This is the middle slide of a robot's telescope. It hangs from a shuttle above and carries a gripper below. Sizes in mm from its centre: x across, y along, z up.

1. Ball rails, 9 wide and 6.5 high, lie above and below on x = 0, with M3 screws every 20. The faces of shuttle and gripper are 10 from each rail's seat.
2. Both blocks, up to 40 long, travel 137 each way.
3. A rack 4 wide lies on top at x = 14, with M2 screws at y = ±149.5.
4. A 6 wide belt loops round it lengthways at x = -14.8, on wheels of 13 flange and 3 bore. Clamps on shuttle and gripper hold it, and reach in to z = ±2.2.
5. A flat cable, 2.8 wide, rounds an 11 roller with 13 flanges at x = 19.75 and must not touch the rack.
6. It passes a mouth 50 wide, and folded it ends within y = ±190. A cap 2 thick closes each end, with M2 screws at x = ±20.75, z = 0.
7. Gripper and plate weigh 6 N.
8. 200 a year.

One constant section must hold two rails, a rack, a belt and a cable, so it is extruded in 6063, then milled and anodised.

The section is 48 × 15 mm, like a wide H, with a 6 mm web. Under the belt the web is thinned to 3 mm, which clears the clamps by 0.7 mm. The rail and rack seats are extruded high and milled flat. Upper and lower rail screws are staggered by 10 mm, so each gets 5 mm of thread in the same web.

Length is 336 mm: 137 mm of travel plus half a block each way, with room for the end wheels at y = ±155.5. These run in windows on 3 mm pins pressed into wall and web. A 1 mm rib keeps the cable off the rack.

At full reach the blocks stand about 275 mm apart. With roughly 2,400 mm⁴, 6 N bends the bare section by 6 × 275³ / (3 × 69,000 × 2,400) = 0.25 mm. The steel rails reduce that.

CAD program (FreeCAD, mm):

```python
"""Stage."""

import FreeCAD as App
import Part
from FreeCAD import Vector

REACH = 410
OVERRUN = 2  # the stops lie so far beyond the rated reach
STROKE = (REACH + OVERRUN) / 3
RAIL_9H = dict(pitch=20, long=39.9)
RAIL_9C = dict(RAIL_9H, long=28.9)
STAGE_RAIL_HOLES = [RAIL_9H["pitch"] * (k + 0.5) for k in range(-8, 8)]
GRIP_RAIL_HOLES = [RAIL_9C["pitch"] * k for k in range(-7, 8)]
STAGE_W = 48
STAGE_H = 15
STAGE_L = 336
WEB = 6
STAGE_WALLS = (-19.5, 22)
CAP_SCREW_X = 20.75
RACK_X = 14
RACK_SCREW_Y = 149.5
BELT_WAY = (STAGE_WALLS[0], -9.5)
STAGE_IDLER_Y = 155.5
DIVIDER = (16.5, 17.5)
ROLLER_Y = 142
WAYS = {"+X": Vector(1, 0, 0), "-X": Vector(-1, 0, 0), "+Y": Vector(0, 1, 0), "-Y": Vector(0, -1, 0), "+Z": Vector(0, 0, 1)}


def facing(way, level, points):
    """Places on a face that looks that way; points give the other two coordinates."""
    k = "XYZ".index(way[1])
    return [(Vector(*p[:k], level, *p[k:]), WAYS[way]) for p in points]


def about(middle, size):
    return middle - size / 2, middle + size / 2


def pad(xs, ys, zs, r=0):
    """A rectangular boss or pocket between limits."""
    box = Part.makeBox(xs[1] - xs[0], ys[1] - ys[0], zs[1] - zs[0], Vector(xs[0], ys[0], zs[0]))
    if r:
        upright = [e for e in box.Edges if abs(e.tangentAt(e.FirstParameter).z) > 0.9]
        box = box.makeFillet(r, upright)
    return box


def holes(places, d, depth):
    """Holes into the face at places."""
    return [Part.makeCylinder(d / 2, depth, point, -way) for point, way in places]


PIN_HOLE = 2.97  # reamed, a press fit for 3 mm dowel pins
RACK_HOLES = [(RACK_X, y) for y in (-RACK_SCREW_Y, RACK_SCREW_Y)]
CAP_HOLES = [(-CAP_SCREW_X, 0), (CAP_SCREW_X, 0)]
IDLER_PINS, IDLER_PIN, ROLLER_PIN = [(-STAGE_IDLER_Y, 0), (STAGE_IDLER_Y, 0)], 20, 12
STAGE_STOPS, GRIP_STOPS = ([(8.2, s * (STROKE + OVERRUN + rail["long"] / 2 + 7 / 2)) for s in (-1, 1)] for rail in (RAIL_9H, RAIL_9C))  # keep the blocks on their rails
CABLE_WAY = (DIVIDER[1], STAGE_WALLS[1])

# the bar, with chamfered corners
x, z, c = STAGE_W / 2, STAGE_H / 2, 0.8
ends = about(0, STAGE_L)
corners = [(-x + c, -z), (x - c, -z), (x, -z + c), (x, z - c), (x - c, z), (-x + c, z), (-x, z - c), (-x, -z + c)]
points = [Vector(px, ends[0], pz) for px, pz in corners]
section = Part.Face(Part.makePolygon(points + points[:1]))
stage = section.extrude(Vector(0, STAGE_L, 0))

# the channels above and below the web
for s in (-1, 1):
    stage = stage.cut(pad(STAGE_WALLS, ends, sorted((s * WEB / 2, s * STAGE_H))))
    stage = stage.cut(pad(BELT_WAY, ends, sorted((s * WEB / 4, s * STAGE_H))))
    for level in (2.5, -2.5):  # two lines along each side
        stage = stage.cut(Part.makeCylinder(0.6, STAGE_L, Vector(s * STAGE_W / 2, ends[0], level), Vector(0, 1, 0)))
stage = stage.fuse(pad(DIVIDER, ends, (0, STAGE_H / 2))).removeSplitter()  # keeps the cable off the rack

for y, _ in IDLER_PINS:  # windows for the belt's idlers and the cable's roller
    stage = stage.cut(pad(BELT_WAY, about(y, 16), about(0, WEB), 2.2))
stage = stage.cut(pad(CABLE_WAY, about(ROLLER_Y, 22), about(0, WEB), 1.7))

drills = holes(facing("+Z", WEB / 2, [(0, y) for y in STAGE_RAIL_HOLES + GRIP_RAIL_HOLES]), 3, WEB)
drills += holes(facing("+Z", WEB / 2, RACK_HOLES), 2.2, WEB)
drills += holes(facing("+Z", WEB / 2, STAGE_STOPS + GRIP_STOPS), 4, WEB)
drills += holes(facing("-X", -STAGE_W / 2, IDLER_PINS), PIN_HOLE, IDLER_PIN + 0.5)
drills += holes(facing("+X", STAGE_W / 2, [(ROLLER_Y, 0)]), PIN_HOLE, ROLLER_PIN + 0.5)
drills += holes(facing("+Z", WEB / 2, [*[(IDLER_PIN - STAGE_W / 2 + 0.5, y) for y, _ in IDLER_PINS], (STAGE_W / 2 - ROLLER_PIN - 0.5, ROLLER_Y)]), 4.5, WEB)  # the pins are prised out here
drills += holes(facing("-Y", -STAGE_L / 2, CAP_HOLES) + facing("+Y", STAGE_L / 2, CAP_HOLES), 2, 4.7)
for drill in drills:
    stage = stage.cut(drill)

result = stage.removeSplitter()
Part.show(result)
```
